- Closes the underside of a slim wing servo and takes the heads of its case screws.
- Datum: output axis; servo's outer bottom face z = 0; lead end +y.
- Case above: rim at z 2.0, outline 30 × 10.8 mm from y −24.3 to +5.7, end walls 0.9 mm thick.
- Four screws at x ±3.95, y 4.25 and −22.85: 1.2 mm thread, heads 2.3 × 1.0 mm, which may not stand out below.
- The +y wall has a slot 2.8 mm wide, open at the rim. A rubber lead boot sits in it, its underside at z 2.9, and must be squeezed by about 0.3 mm.
- Inside the far wall is a channel 4.2 mm wide, free for locating.
- Motor tags reach down to z 1.1, and the wires soldered to them, 0.6 mm thick, to z 1.0. The circuit board's underside is at z 2.4, and a foam pad bears on it from below.
- Dry, dusty; 30,000 a year.

A shallow tray does this job, and a plain two-plate mould makes it in glass-filled nylon with no slides.

The motor's tags and wires fix the floor: at 0.9 mm thick it clears the tags by 0.2 mm and the wires by 0.1 mm. The hollow also leaves 1.5 mm under the board for the pad. Bosses stay solid at the four corners, with 1.0 mm of nylon under each screw head. The head pockets are 1.0 mm deep, so the heads do not stand out below the bottom face, and they open to the sides.

Two tongues locate the cover with 0.08 mm of play on each side. The near one, 2.64 mm wide, enters the boot's slot and rises to z 3.2. It closes the slot and presses the boot by 0.3 mm. The far one fits the channel inside the end wall. Up to the rim at z 2.0 it is one with the cover's own end wall, as it needs its play only above that. If it stood 0.08 mm off the wall from the floor up, the blind slit between them, about 0.9 mm deep, would need a blade of mould steel too thin to last. The outer bottom edge is rounded at 0.4 mm.

CAD program (CadQuery, mm):

```python
"""Bottom cover."""

import cadquery as cq

LENGTH = 30
WIDTH = 10.8
NEAR_END = 5.7  # the lead end, from the output axis
FAR_END = NEAR_END - LENGTH
MIDDLE = NEAR_END - LENGTH / 2
CORNER_R, EDGE_R = 1.0, 0.4
DRAFT = 0.5
END_WALL = 0.9
INSIDE_R = 0.3  # in the mouldings' inside corners
LID_Z = 2.0
SCREW_X = 3.95
SCREW_INSET = 1.45
SCREW_SPOTS = [(x, y) for y in (NEAR_END - SCREW_INSET, FAR_END + SCREW_INSET) for x in (-SCREW_X, SCREW_X)]
SCREW_HEAD_D = 2.3
SCREW_HEAD_H = 1.0
SCREW_HOLE_D = 1.4
GLUE_WAY_W = 4.2
LID_FLOOR, TONGUE_T, TONGUE_H, TONGUE_PLAY = 0.9, 0.8, 0.9, 0.08
BOOT_Z = 5.5
BOOT_NECK = (3.1, 5.2)
BOOT_SQUEEZE = 0.3  # the slot's sides and the bottom cover's tongue press the neck on to the lead
ON_BASE = (True, False, False)


lid = (
    cq.Workplane("XY", origin=(0, MIDDLE, LID_Z))
    .placeSketch(cq.Sketch().rect(WIDTH, LENGTH).vertices().fillet(CORNER_R))
    .extrude(-LID_Z, taper=DRAFT)
    .faces("<Z")
    .edges()
    .fillet(EDGE_R)
)

# Hollow between the corner bosses
bosses = (
    cq.Workplane("XY", origin=(0, 0, LID_FLOOR))
    .pushPoints(SCREW_SPOTS)
    .circle(SCREW_HEAD_D / 2 + END_WALL)
    .extrude(LID_Z - LID_FLOOR)
)
hollow = (
    cq.Workplane("XY", origin=(0, MIDDLE, LID_FLOOR))
    .rect(WIDTH - 2 * END_WALL, LENGTH - 2 * END_WALL)
    .extrude(LID_Z - LID_FLOOR)
    .cut(bosses)
)
lid = (
    lid.cut(hollow)
    .edges()
    .filter(lambda e: abs(e.Center().z - LID_FLOOR) < 1e-4)
    .fillet(INSIDE_R)
)

# Tongues that locate it; the near one closes the boot's slot
near_tongue = cq.Workplane("XY", origin=(0, NEAR_END - TONGUE_T, LID_Z)).box(
    BOOT_NECK[0] - BOOT_SQUEEZE - 2 * TONGUE_PLAY,
    TONGUE_T,
    BOOT_Z - BOOT_NECK[1] / 2 - LID_Z + BOOT_SQUEEZE,
    centered=ON_BASE,
)
far_tongue = cq.Workplane("XY", origin=(0, FAR_END + END_WALL + TONGUE_PLAY, LID_FLOOR)).box(
    GLUE_WAY_W - 2 * TONGUE_PLAY, TONGUE_T, LID_Z - LID_FLOOR + TONGUE_H, centered=ON_BASE
)
# Up to the rim the far one is joined to the end wall, as a slit there could not be moulded
far_joint = cq.Workplane("XY", origin=(0, FAR_END + END_WALL / 2, LID_FLOOR)).box(
    GLUE_WAY_W - 2 * TONGUE_PLAY, TONGUE_T, LID_Z - LID_FLOOR, centered=ON_BASE
)
lid = lid.union(near_tongue).union(far_tongue).union(far_joint)

# Open corner pockets for the screw heads
pockets = (
    cq.Workplane("XY")
    .pushPoints([(x + (1 if x > 0 else -1), y + (1 if y > 0 else -1)) for x, y in SCREW_SPOTS])
    .rect(SCREW_HEAD_D + 2.2, SCREW_HEAD_D + 2.2)
    .extrude(SCREW_HEAD_H)
    .edges("|Z")
    .fillet(SCREW_HEAD_D / 2 + 0.1)
)
screw_holes = cq.Workplane("XY").pushPoints(SCREW_SPOTS).circle(SCREW_HOLE_D / 2).extrude(LID_Z)

result = lid.cut(pockets).cut(screw_holes)
```
